- In a robot's arm, wires run along the axis of joints that turn 170 degrees either way. They must twist over a long free length and never at their plug. This part holds the bundle at one end of that length.
- Bundle: 3.4 mm across, tied exactly on the axis, 30 mm above a flat face.
- Face: painted or bare aluminium, flat out to 25.3 mm from the axis, though at some places a wall stands 18 mm to one side.
- Keep clear: a slot 24.5 mm wide through the axis with plugs standing in it, or, at other places, a ring of screw heads that reaches 14.3 mm from the axis.
- No holes can be added to the face.
- Load: the pull of a hand on the wires, and their slight twist.
- 1,800 a year.

The wires want to be held over the very middle of an opening, so the part is a small trestle that stands astride it. Its two feet begin 15 mm from the axis, clear of slot and screw heads, and end at 22 mm, inside the flat face.

As no screws are allowed, the feet are bonded. Each is 12 × 7 mm and 2 mm thick, wider than the leg above it, for the sake of the glue.

The legs meet under a post that is 3 mm square and reaches 34 mm high. The post stands 1.7 mm beside the axis, half a bundle, so that wires tied against it at 30 mm lie on the axis. The arch is open up to 17 mm, which leaves room for the plugs and for the wires that come out of them.

Sintered PA12 suits it. It is tough enough for a tug, doesn't chafe insulation as a metal edge would, and small pieces like this nest by the hundred in one build without a mould.

The model, in CadQuery:

```python
"""Cable anchor. A trestle over a twisting joint's bore. The wires are tied to its post, on the axis, so that they twist over a long way and their plug not at all."""

import cadquery as cq

CLIP_LENGTH = 8
ARM_BUNDLE = 3.4
ANCHOR_HIGH, ANCHOR_FEET, ANCHOR_T = 30, (15, 22), 3

(inside, outside), side, neck = ANCHOR_FEET, ARM_BUNDLE / 2, ANCHOR_HIGH - CLIP_LENGTH / 2

right = [
    (outside - 5, 0),
    (outside, 0),
    (outside, 2),
    (ANCHOR_T / 2, neck),
    (ANCHOR_T / 2, neck + CLIP_LENGTH),
]
left = [(-y, z) for y, z in reversed(right)]

trestle = (
    cq.Workplane("YZ", origin=(side, 0, 0))
    .polyline([(0, neck - 9), *right, *left])
    .close()
    .extrude(ANCHOR_T)
)

feet = (
    cq.Workplane("XY")
    .pushPoints([(3, way * (inside + outside) / 2) for way in (1, -1)])
    .rect(12, outside - inside)
    .extrude(2)
    .edges("|Z")
    .fillet(1)
)

result = trestle.union(feet)
```
